A refrigerator's condenser has six tube rows, and each of these parts forms two neighbouring rows with the turn between them. From the left face of the fin pack, the aluminium fins fill 300 mm; their collars have 8 mm bores at 30 mm pitch. A 1 mm plate with matching holes lies against each end.

The turn comes at the left. At the right, link tubes of 6 mm outside diameter are brazed 8 mm deep into the open ends. The tube must grip every collar to pass its heat.

It carries R134a and must hold 25 bar without leaking for the product's life, with warm room air outside. Three per product make 3000 a year.

Every brazed joint is a possible leak, so one bent tube replaces two straight ones and a separate turn. Copper conducts well, brazes easily and is soft enough to be expanded into the collars by a mandrel after threading.

The tube is made 7.8 mm outside with a 1 mm wall. At 8 mm it would be as thick as the collars' bore, with no play for threading through the fins; at 7.8 mm it has 0.1 mm all round.

A 6.2 mm mandrel then opens the legs to about 8.1 mm, tight in the collars, and leaves a wall of about 0.95 mm. Their bore now takes the 6 mm links with 0.1 mm all round for the filler. At 25 bar the hoop stress is 2.5 × 8.1/(2 × 0.95) = 11 MPa, low even for annealed copper. Expanding also shortens the legs, so a trial must set their cut length.

The 30 mm pitch sets a 15 mm centre-line radius, nearly twice the diameter, which bends without a special section. The turn starts 6 mm outside the fins, so the end plate sits on straight, round tube. At the other side the legs stand out 10 mm: 1 mm for the plate and 9 for the joint. Each straight leg is therefore 316 mm long after expanding, and the model shows it at that length.

The model, in OpenSCAD:

```openscad
// Condenser hairpin. The legs run along +x from x = 0, where the turn starts,
// 6 mm left of the fin pack's left face; z = 0 is midway between the two rows.

$fn = 96;

ROW_PITCH = 30;
TUBE_D = 7.8;  // before a 6.2 mm mandrel expands the legs into the 8 mm collars
TUBE_WALL = 1;
COND_FIN = [30, 3, 100];
COND_L = COND_FIN[1] * COND_FIN[2];
STUB = 10;
U_CLEAR = 6;
eps = 0.01;

leg = U_CLEAR + COND_L + STUB;  // after expanding; a trial sets the cut length
d = TUBE_D;
r = ROW_PITCH / 2;

module ring(d, wall) {
    difference() {
        circle(d = d);
        circle(d = d - 2 * wall);
    }
}

module hairpin(leg, r, d, wall) {
    // Straight legs, run slightly into the bend
    for (z = [-r, r])
        translate([-eps, 0, z])
            rotate([90, 0, 90])
                linear_extrude(leg + eps)
                    ring(d, wall);

    // U-bend
    rotate([90, 0, 0])
        rotate([0, 0, 90])
            rotate_extrude(angle = 180)
                translate([r, 0])
                    ring(d, wall);
}

hairpin(leg, r, d, TUBE_WALL);
```
